- Cross-piece inside the welded steel column of a palletizing robot. It keeps the column's two side walls in place where they run forward of a middle plate. The slew drive puts up to 1000 N m of torque into the column.
- Datum: the front face of the middle plate, halfway between the side walls. The walls' inner faces are 136 mm apart.
- A cable bundle 28 mm thick runs up the column, centred 36 mm in front of the datum. A single 4 mm lead runs 40 mm in front and 41 mm to one side.
- A moving bracket passes 94 mm in front of the datum and must not be touched.
- At one of the four levels the column's earth wire ends in an M8 ring terminal, 16 mm across, which needs a place here.
- 80 a year, four per column.

Three edges have to meet steel plates, and cables must pass through the middle. That makes a flat U: S235 plate, 5 mm thick, cut by laser and welded to both side walls and the middle plate.

It is 136 mm wide to fill the gap and 88 mm deep, which leaves 6 mm to the moving bracket. The cable opening starts at the middle plate and is 64 mm deep and 96 mm wide. The bundle reaches 50 mm out and the single lead 43 mm to the side, so both pass freely. The opening's inner corners are rounded to 20 mm.

What remains is a 20 mm leg along each wall and a 24 mm bar across the front, which ties the walls together. The earth thread sits halfway across that bar's width, 76 mm out and 35 mm to one side, where the 16 mm terminal lies flat. All four pieces get the thread, so there is one part to cut and no way to mix them up.

CAD program (FreeCAD, mm):

```python
"""Diaphragm. From the partition toward -x."""

import FreeCAD as App
import Part
from FreeCAD import Vector

gusset_t = 5
channel_gap = 136
diaphragm_l = 88
cable_way = (64, 96)
diaphragm_earth_spot = (-76, -35)

plate = Part.makeBox(diaphragm_l, channel_gap, gusset_t, Vector(-diaphragm_l, -channel_gap / 2, 0))

way = Part.makeBox(2 * cable_way[0], cable_way[1], gusset_t, Vector(-cable_way[0], -cable_way[1] / 2, 0))
way = way.makeFillet(20, [e for e in way.Edges if e.BoundBox.ZLength > gusset_t / 2])

earth_hole = Part.makeCylinder(8 / 2, gusset_t, Vector(*diaphragm_earth_spot, 0))

result = plate.cut(way).cut(earth_hole)
Part.show(result)
```
